This bracket sits on the nose of a floor jack's arm and holds up the saddle. The datum is the nose pin, 12 mm in diameter, with the arm lowered.

- The arm's nose is 36 mm wide and swings between the bracket's sides.
- Two levelling links hold a 10 mm cross pin, 24.5 mm ahead of datum and 30.5 mm below. Their inner faces are 43.8 mm apart.
- The saddle's round cup, 54 mm across, rests 45.5 mm above datum, centred 3 mm behind it, on an 8 mm rivet.
- Two 3 mm plates, 36.8 mm wide, will be welded in at front and rear to prop the top.
- A fixed 15 mm axle tube lies 43.9 mm ahead and 36.8 mm below.

The saddle carries 17.8 kN, up to 10 mm ahead of or behind its centre. With the links' pull, the nose pin then sees up to 12.3 kN a side. 100,000 a year.

An upturned U fits this job: the top takes the cup, and the two sides take both pins outside the arm. Bent from 3 mm S355, it is 43 mm wide outside and 37 mm inside. That leaves 0.5 mm to the arm and 0.4 mm to the links on each side.

The nose pin's 12.3 kN a side presses on 3 mm of wall with 12,300 / (11.8 × 3) = 350 MPa. That is right at what S355 stands, so the hole may take a small set.

The top is 38 mm long and centred on the rivet. Below it the sides run forward and down as a lug round the link pin, and are cut away behind, where nothing pulls. The lug's lower front corner is rounded to 10.5 mm, which clears the axle tube by about 3 mm with the arm down.

A press die cuts and pierces the blank and bends it with a 3 mm inside radius, one thickness. It is painted black after welding.

The part in FreeCAD (millimetres):

```python
"""Saddle bracket."""

import FreeCAD as App
import Part
from FreeCAD import Vector

PIVOT = (205, 109)
STUD = (180.5, 78.5)
PIN_D = 12
LINK_PIN_D = 10
LOW_PIN = (STUD[0] - PIVOT[0], STUD[1] - PIVOT[1])  # from the nose pin: a parallelogram
HEAD_T, HEAD_HALF, HEAD_TOP, HEAD_X = 3, 21.5, 45.5, (-16, 22)
HEAD_WALL = [(HEAD_X[0], 0, 20), (-43, -41, 10.5), (-18, -41, 10.5), (HEAD_X[1], -6, 15)]
SADDLE_X = sum(HEAD_X) / 2


def outline(corners, half):
    points = [Vector(c[0], -half, c[1]) for c in corners]
    face = Part.Face(Part.makePolygon(points + [points[0]]))
    body = face.extrude(Vector(0, 2 * half, 0))
    for x, z, radius in [c for c in corners if len(c) == 3]:
        corner = Vector(x, 0, z)
        edge = min(body.Edges, key=lambda e: e.CenterOfMass.distanceToPoint(corner))
        body = body.makeFillet(radius, [edge])
    return body


def rounded_bar(half, top, radius):
    bar = Part.makeBox(400, 2 * half, 200, Vector(-200, -half, top - 200))
    return bar.makeFillet(radius, [e for e in bar.Edges if e.BoundBox.XLength > 1])


def channel(half, top, t, ends, wall, holes):
    """An upturned U along x, bent at a radius of t; wall: the corners below the bend, from front to rear."""
    outer = rounded_bar(half, top, 2 * t)
    inner = rounded_bar(half - t, top - t, t)
    side = outline([(ends[0], top + 1), *wall, (ends[1], top + 1)], half + 1)
    body = outer.cut(inner).common(side)
    for (x, z), d in holes:
        body = body.cut(Part.makeCylinder(d / 2, 2 * (half + 1), Vector(x, -half - 1, z), Vector(0, 1, 0)))
    return body


HEAD_HOLES = [((0, 0), PIN_D), (LOW_PIN, LINK_PIN_D)]
SADDLE_TAIL_D = 8

result = channel(HEAD_HALF, HEAD_TOP, HEAD_T, HEAD_X, HEAD_WALL, HEAD_HOLES).cut(
    Part.makeCylinder(SADDLE_TAIL_D / 2, HEAD_TOP + 1, Vector(SADDLE_X, 0, 0))
).removeSplitter()
Part.show(result)
```
